- Two outriggers keep a free-standing robot station from tipping. This part passes the force of a levelling foot into an outrigger's tip.
- Outrigger: steel tube 110 mm square, 3 mm wall, corner radius 4. Its underside has a 22 mm hole on the centreline, 45 mm from the closed outer end.
- Foot: M20 stud, coming up through that hole and ending 27 mm above this part's lower face at the nominal setting. It is turned to level the station, then locked from below with a 10 mm thin nut.
- Load: 4.4 kN upward, if the whole loaded station rests on one foot.
- Nothing may stand out past the tube's sides or end, where pallets are pushed in.
- Wet-wiped floor; 240 a year.

A 3 mm tube wall holds barely one turn of an M20 thread, so the thread needs a plate of its own. With 10 mm of S235 it has four turns, and 4.4 kN shears them at less than 20 MPa.

The plate is as wide as the tube, 110, so that its edges lie under the side walls and the thin underside isn't bent. Taken as a beam across that width, with the hole removed, it sees 4,400 × 110 / 4 over 70 × 10² / 6, about 104 MPa, well under yield.

It is 90 long with the thread in its middle, which brings its end flush with the tube's. The 4 mm corner radius of the tube leaves a groove for the weld along both sides. Laser cutting gives the outline with 3 mm corners; the hole is then drilled and tapped, the edges are tumbled, and the pad is coated with the outrigger.

The part in FreeCAD (millimetres):

```python
"""Outrigger pad."""

import FreeCAD as App
import Part
from FreeCAD import Vector

TUBE = 110
PLATE = 10
OUTRIGGER_PAD = 90


def rounded(width, depth, r, height):
    box = Part.makeBox(width, depth, height, Vector(-width / 2, -depth / 2, 0))
    corners = [e for e in box.Edges if e.BoundBox.ZLength > height / 2]
    return box.makeFillet(r, corners)


def drilled(shape, spots, d, depth):
    """Holes that go down the z axis of each place."""
    holes = [Part.makeCylinder(d / 2, depth + 0.5, p - Vector(0, 0, depth)) for p in spots]
    return shape.cut(holes)


def make_outrigger_pad():
    pad = rounded(OUTRIGGER_PAD, TUBE, 3, PLATE)
    return drilled(pad, [Vector(0, 0, PLATE)], 20, PLATE)


result = make_outrigger_pad()
Part.show(result)
```
